Each of a drone's three legs is a pair of mirrored side members that hang from a horizontal 25 mm boom and meet at the foot; this is the left one. In terms of distance from the aircraft's axis and height above the floor, the boom runs at height 303 mm, with clamps at 168 and 208 mm whose M3 bolts pass 16 mm above and below it and whose side faces lie 18 mm from the leg's middle plane; at the foot a 3 mm rubber pad lies between the pair, with M3 screws at (282.5, 26) and (289, 8), and touches the ground near 291 mm. One leg may have to carry the whole 73 N. The year's need is 300, for rough ground outdoors.

The pair stands 36 mm apart at the boom and 3 mm at the foot, which makes a stiff A-frame. To get there, each plate is bent by about 4° at two heights. An inside radius of 12 mm, four times the thickness, keeps 6061-T6 from cracking.

A laser cuts the outline as a truss, since a full plate would be heavy. Two chords, a brace and a rung remain. The plate carries 37 N, and by leverage its outer chord is pressed with about 110 N. As a pin-ended strut between the bends, that chord buckles at about 140 N in 3 mm sheet. In 2 mm it would fail at about 42 N, so 3 mm it is.

The plate ends 1 mm above the floor, so the rubber lands first. The cut edges are drawn sharp and must be deburred for the hands that lift the aircraft, and the plate is anodised.

The part in FreeCAD (millimetres):

```python
"""Leg plate left."""

import math
import FreeCAD as App
import Part
from FreeCAD import Vector

PLATE = 2
THICK_PLATE = 3
CLAMP_H = 18
BOLT_Y = 16
FACE = CLAMP_H + PLATE  # the truss is extruded twice this far, well past the bent sheet
BOOM_Z = 303
LEG_CLAMPS = (168, 208)
LEG_EDGE, LEG_CHORD, FOOT_IN, FOOT_OUT, FOOT_PAD, FOOT_PROUD = 5, 5.5, 281.5, 301.5, 3, 1
FOOT_SCREWS, LEG_BRACE, LEG_RUNG = [(282.5, 26), (289, 8)], [(175.5, 276), (260, 114)], 94
LEG_BENDS, LEG_BEND_R = (274, 46), 12


def clamp_holes(radii):
    return [(r, y) for r in radii for y in (-BOLT_Y, BOLT_Y)]


def holes(points, d):
    return [Part.makeCylinder(d / 2, 4 * FACE, Vector(x, -2 * FACE, z), Vector(0, 1, 0)) for x, z in points]


def rounded(points, radii):
    """Face of a closed polygon, with a radius for each corner (0 leaves it sharp)."""
    corners = []
    for i, (p, radius) in enumerate(zip(points, radii)):
        if radius == 0:
            corners.append((p, None, p))
            continue
        u = (points[i - 1] - p).normalize()
        v = (points[(i + 1) % len(points)] - p).normalize()
        half = u.getAngle(v) / 2
        length = radius / math.tan(half)
        middle = p + (u + v).normalize() * (radius / math.sin(half) - radius)
        corners.append((p + u * length, middle, p + v * length))
    edges = []
    for i, (start, middle, end) in enumerate(corners):
        edges.append(Part.LineSegment(corners[i - 1][2], start).toShape())
        if middle is not None:
            edges.append(Part.Arc(start, middle, end).toShape())
    return Part.Face(Part.Wire(edges))


def side_prism(points, radius):
    face = rounded([Vector(x, -2 * FACE, z) for x, z in points], [radius] * len(points))
    return face.extrude(Vector(0, 4 * FACE, 0))


def on_line(line, z, shift=0):
    (x0, z0), (x1, z1) = line
    return x0 + (x1 - x0) * (z - z0) / (z1 - z0) + shift, z


LEG_TOP, LEG_KNEE = BOOM_Z + BOLT_Y + LEG_EDGE, BOOM_Z - BOLT_Y - LEG_EDGE
LEG_INNER, LEG_OUTER = [(LEG_CLAMPS[0] - LEG_EDGE, LEG_KNEE), (FOOT_IN, FOOT_PROUD)], [(LEG_CLAMPS[1] + LEG_EDGE, LEG_KNEE), (FOOT_OUT, FOOT_PROUD)]


def leg_outline():
    """The truss seen from the side, as (radius, height): two chords, a brace and a rung."""
    def inner(z):
        return on_line(LEG_INNER, z, LEG_CHORD)

    def outer(z):
        return on_line(LEG_OUTER, z, -LEG_CHORD)
    edge = side_prism([(LEG_INNER[0][0], LEG_TOP), *LEG_INNER, *LEG_OUTER[::-1], (LEG_OUTER[0][0], LEG_TOP)], 4)
    windows = [side_prism(points, 1.1) for points in (
        [on_line(LEG_BRACE, LEG_KNEE - 1, LEG_CHORD / 2), on_line(LEG_BRACE, 140, LEG_CHORD / 2), outer(140), outer(LEG_KNEE - 1)],
        [inner(258), inner(LEG_RUNG), outer(LEG_RUNG + 5), on_line(LEG_BRACE, 258, -LEG_CHORD / 2)],
        [inner(LEG_RUNG - 6), inner(32), outer(36), outer(LEG_RUNG - 1)])]
    middle = sum(LEG_CLAMPS) / 2
    windows.append(side_prism([(middle + x, BOOM_Z + z) for x, z in (
        (-29 / 2, -BOLT_Y), (29 / 2, -BOLT_Y), (29 / 2, BOLT_Y), (-29 / 2, BOLT_Y))], 4))
    return edge.cut(windows + holes([(r, BOOM_Z + z) for r, z in clamp_holes(LEG_CLAMPS)] + FOOT_SCREWS, 3.4))


inside = [(CLAMP_H, LEG_TOP + 1), (CLAMP_H, LEG_BENDS[0]), (FOOT_PAD / 2, LEG_BENDS[1]), (FOOT_PAD / 2, 0)]
truss = leg_outline()
edge_on = rounded(
    [Vector(0, y, z) for y, z in inside] + [Vector(0, y + THICK_PLATE, z) for y, z in inside[::-1]],
    [0, LEG_BEND_R, LEG_BEND_R + THICK_PLATE, 0, 0, LEG_BEND_R, LEG_BEND_R + THICK_PLATE, 0])
plate = edge_on.extrude(Vector(FOOT_OUT + 10, 0, 0))

result = plate.common(truss)
Part.show(result)
```
